A 20 mm wide M8 cable lug is bolted to this conductor, which leads 160 A from it to a fixed switch contact at no more than 4 A/mm². Taking the bolt's axis and the lug's seating face as datum, a contact tip 4 x 12 x 0.8 mm has its centre 4 mm in front of that face and is brazed to a surface 19 mm from the axis, facing away from the bolt; moving contacts press on it with about 28 N. The housing gives 20.4 mm of width and 8.4 mm beyond the axis, an M8 nut lies behind, the opposite contact begins 16 mm in front of the datum face and must stay 10 mm away, and 160,000 pieces are needed a year.

A plain angle does the job: one leg under the lug, one foot under the tip. It is ETP copper strip, 20 x 2.5 mm, so the current density between lug and tip is 160 / 50 = 3.2 A/mm². A progressive die pierces, bends and cuts it off.

The 8.5 mm hole passes an M8 bolt. It leaves 3.9 mm of copper to the end, which stops 8.2 mm beyond the bolt's axis.

The inside bend radius is 2 mm, 0.8 of the thickness. This makes the outer radius 4.5 mm. The foot is 8.5 mm long over the bend, so exactly 4 mm stays flat for the tip, and it ends 6 mm in front of the lug's face, which keeps the 10 mm gap.

Once the tip is brazed on, the copper is silver-plated with the tip masked, so the lug joint keeps a low resistance.

CAD program (build123d, mm):

```python
"""Terminal. X runs forward and Y from the foot toward the bolt; the lug's face lies at X = 25, the bolt's axis at Y = 70, Z = 0."""

from build123d import *

SHAFT_X = 36
BAR_W, BAR_T, BAR_R = 20, 2.5, 2
TERMINAL_X, TERMINAL_TOP, BOLT_Y, BOLT_HOLE = 22.5, 78.2, 70, 8.5  # for an M8 lug
CONTACT_Y, CONTACT_SPAN = 51, 10  # feet of the fixed contacts and the gap between them
FACING = Plane((0, 0, 0), x_dir=(0, 0, -1), z_dir=(1, 0, 0))  # its Z runs forward, along the bolt


def bar(*path):
    """A copper bar, bent along its middle line."""
    with BuildPart() as strip:
        with BuildSketch():
            with BuildLine():
                FilletPolyline(*path, radius=BAR_R + BAR_T / 2)
            trace(line_width=BAR_T)
        extrude(amount=BAR_W / 2, both=True)
    return strip.part


x, y = TERMINAL_X + BAR_T / 2, CONTACT_Y + BAR_T / 2
with BuildPart() as terminal:
    add(bar((x, TERMINAL_TOP), (x, y), (SHAFT_X - CONTACT_SPAN / 2, y)))
    with Locations(FACING), Locations((0, BOLT_Y, TERMINAL_X + BAR_T)):
        Hole(BOLT_HOLE / 2)

result = terminal.part
```
